Two small motors in a toy arm each need a first reduction of 20 to 1 that also resists being driven backwards. Design the piece on the motor shaft; the same one must suit both.

The wheel it drives has 20 straight teeth, module 0.5, 20 degree pressure angle, 2.5 mm wide, with room for a small right-hand lead. The axes cross at right angles, 8 mm apart. Both shafts are 2 mm, knurled to 2.03 mm. Measured from the motor's face:

- First motor: mesh point at 10.7 mm, shaft end at 10.5 mm.
- Second motor: mesh point at 7.4 mm, shaft end at 9.5 mm; its bracket reaches out to 1.8 mm.

The larger motor gives 4 W at 8,000 rpm. The gears run greased, indoors. Annual quantity: 200,000.

Twenty to one on a wheel of 20 teeth means a worm with a single start. The wheel's pitch radius is 5 mm, so the 8 mm between the axes leaves a pitch diameter of 6 mm. With a lead of 1.57 mm the lead angle is 4.8 degrees, and friction above 0.08 stops the wheel from driving it.

Length is settled by the two motors. At 10 mm, centred on the mesh, it still holds 4.8 mm of the first shaft, which ends just short of the mesh point. On the second it stays 0.6 mm clear of the bracket. A shorter worm would lose grip on the first.

I turn it from free-machining brass bar, ream the 2 mm bore for a press fit on the knurl, and cut the thread in the same setting, so that thread and bore run true at 8,000 rpm. The outside is 7 mm; under the 1.1 mm groove, 1.4 mm of brass is left round the bore.

The part in build123d (millimetres):

```python
"""Motor worm, with its axis along z; z = 0 is the mesh point, 10.7 mm from the first motor's face and 7.4 mm from the second's."""

import math
from build123d import *

PIN_D = 2
MOTOR_WORM = (0.5, 6, 10)


def spot(axis, a, b, h):
    """The point (a, b) of an outline, at h along its axis."""
    return {"z": Vector(a, b, h), "y": Vector(a, h, b), "x": Vector(h, a, b)}[axis]


def outline(corners, h=0, axis="z", inset=0, least=0.2):
    """The sketch of an outline, moved inward by inset; a rounded corner keeps the least radius."""
    points = [Vector(*c[:2]) for c in corners]
    ways = [(q - p).normalized() for p, q in zip(points, points[1:] + points[:1])]
    sense = math.copysign(1, sum(p.cross(q).Z for p, q in zip(points, points[1:] + points[:1])))
    runs = []
    for corner, point, before, after in zip(corners, points, ways[-1:] + ways, ways):
        turn = math.atan2(before.cross(after).Z, before.dot(after))
        point += Vector(0, 0, sense).cross(before + after) * (inset / (1 + before.dot(after)))
        if len(corner) < 3 or not corner[2]:
            runs.append([point])
            continue
        radius = max(corner[2] - inset * sense * math.copysign(1, turn), least)
        reach = radius * math.tan(abs(turn) / 2)
        runs.append([point - before * reach, point + (after - before).normalized() * (radius / math.cos(turn / 2) - radius), point + after * reach])
    runs, edges = [[spot(axis, p.X, p.Y, h) for p in run] for run in runs], []
    for run, following in zip(runs, runs[1:] + runs[:1]):
        if len(run) == 3:
            edges.append(Edge.make_three_point_arc(*run))
        if (following[0] - run[-1]).length > 1e-5:
            edges.append(Edge.make_line(run[-1], following[0]))
    return Face(Wire(edges))


def profile(corners, inset=0):
    """The half section (radius, z) of a round piece, to revolve about Z."""
    return outline(corners, 0, "y", inset)


def put(*solids, pair=False, within=None, mode=Mode.ADD):
    """Adds features to the piece in hand; pair repeats them on the right side, within trims them to a body."""
    solids = [*solids, *(s.mirror(Plane.XZ) for s in solids if pair)]
    add([part for s in solids for part in (s & within if within else s).solids()], mode=mode)


def cut(*solids, pair=False):
    put(*solids, pair=pair, mode=Mode.SUBTRACT)


def worm_groove(size):
    """The depth of a worm's groove, and its width at the root."""
    return 2.2 * size[0], size[0] * (math.pi / 2 - 2.4 * math.tan(math.radians(20)) + 0.08)


size = MOTOR_WORM

module, pitch_d, length = size
lead, outer, (depth, width) = math.pi * module, pitch_d / 2 + module, worm_groove(size)
mouth = width / 2 + (depth + 0.1) * math.tan(math.radians(20))
section = profile([(outer - depth, -width / 2), (outer + 0.1, -mouth), (outer + 0.1, mouth), (outer - depth, width / 2)])
groove = Solid.sweep(section, Wire([Edge.make_helix(lead, lead, outer)]), is_frenet=True)
with BuildPart() as piece:
    Cylinder(outer, length, rotation=(0, 0, 100))
    for k in range(-4, 3) if length / lead < 6 else range(-5, 4):
        if -length / 2 - lead - mouth < (k + 0.5) * lead < length / 2 + mouth:
            cut(groove.moved(Pos(0, 0, (k + 0.5) * lead)))
    Hole(PIN_D / 2)

result = piece.part
```
